This hub ties a brake's armature to a motor shaft, through a flat diaphragm spring, without any play. In mm; z runs rearward from the shaft's shoulder.

- Shaft: steel, Ø18.060 to 18.071 from z = 0 to 31.5, shoulder Ø20.5 at z = 0.
- At z = 34 a shim, 17 x 24 x 1, rests on the hub and takes the bearing's inner ring.
- Diaphragm: Ø39 outside, Ø23 inside, 0.6 thick, front face at z = 2. Three rivets Ø2.5 on radius 15, at 0°, 120°, 240°, join it to the hub.
- Three more at 60°, 180°, 300° join it to the armature. Their heads, Ø4.4 x 1.5, face the hub and move 0.2 along the shaft.
- Armature bore Ø22.8 from z = 2.8; then a magnet pole, bore Ø28, to z = 34. The hub must not draw its flux.
- Torque 6 N m, -15 to 120 °C.
- 12,000 yearly.

Standing inside a magnet pole, the hub cannot be plain steel. Aluminium is non-magnetic but grows faster than the shaft, so the press fit has to survive heat. A bore of 18 H7 makes it at least 0.042 mm tight. At 120 °C about 0.02 of that remains, which still gives some 14 MPa over 31 mm of length. With a friction of 0.1 it holds about 20 N m, against 6 needed.

Cold and at its tightest, the wall sees about 270 MPa of hoop stress. That calls for 7075 in the temper T73, which yields at about 385 MPa, against some 300 for hoop stress and pressure together. T6 is stronger, but a lasting pull across the bar's grain can crack it in damp air, and a split hub no longer holds the shaft.

The hub is turned from bar. Its sleeve is 22.5 mm across, which passes the armature's bore with 0.15 a side. It is 34 mm long, so it also spaces the bearing from the shoulder.

A flange 39 mm across and 2 thick backs the diaphragm. It has three 2.6 mm rivet holes, and between them three of 5 mm in which the armature's rivet heads move freely.

The part in build123d (millimetres):

```python
"""Brake hub."""

import math
from build123d import *

LEAD_IN = 0.4
REAR_BEARING_AT = 203
SHIM_T = 1
HUB_SEAT_D = 18
POLE_FACE_AT = 173.5
BRAKE_GAP = 0.2
ARMATURE_T = 2.7
DIAPHRAGM_T = 0.6
RIVET_R = 15
RIVET_HOLE = 2.6
RIVET_FREE_D = 5
HUB_D, HUB_FLANGE_D, HUB_FLANGE_T = 22.5, 39, 2
ARMATURE_AT = POLE_FACE_AT - ARMATURE_T
DIAPHRAGM_AT = ARMATURE_AT - BRAKE_GAP - DIAPHRAGM_T
HUB_AT = DIAPHRAGM_AT - HUB_FLANGE_T
HUB_END = REAR_BEARING_AT - SHIM_T
HUB_L = HUB_END - HUB_AT


def polar(r, angle):
    return (r * math.cos(math.radians(angle)), r * math.sin(math.radians(angle)))


def circle_of(r, count, start=0):
    return [polar(r, start + 360 * k / count) for k in range(count)]


HUB_RIVETS = circle_of(RIVET_R, 3)
ARMATURE_RIVETS = circle_of(RIVET_R, 3, 60)


def rounded(corners, z=0):
    """A polygon of corners (x, y, radius) at height z."""
    with BuildSketch(Plane.XY.offset(z)) as flat:
        Polygon(*[corner[:2] for corner in corners], align=None)
        for x, y, r in corners:
            if r:
                fillet(flat.vertices().sort_by_distance((x, y, 0))[0], r)
    return flat.sketch


def spun(section):
    """A solid of revolution about z, from corners (radius, z) or (radius, z, fillet)."""
    with BuildPart() as solid:
        with BuildSketch(Plane.XZ):
            add(rounded([(*corner, 0)[:3] for corner in counterclockwise(section)]))
        revolve(axis=Axis.Z)
    return solid.part


def counterclockwise(corners):
    area = sum(a[0] * b[1] - b[0] * a[1] for a, b in zip(corners, [*corners[1:], corners[0]]))
    return list(corners) if area > 0 else list(corners)[::-1]


bore, sleeve, flange = HUB_SEAT_D / 2, HUB_D / 2, HUB_FLANGE_D / 2
with BuildPart() as part:
    add(spun([(bore + LEAD_IN, 0), (flange, 0), (flange, HUB_FLANGE_T), (sleeve, HUB_FLANGE_T), (sleeve, HUB_L - LEAD_IN), (sleeve - LEAD_IN, HUB_L), (bore, HUB_L), (bore, LEAD_IN)]))
    with Locations(*HUB_RIVETS):
        Hole(RIVET_HOLE / 2)
    with Locations(*ARMATURE_RIVETS):
        Hole(RIVET_FREE_D / 2)

result = part.part
```
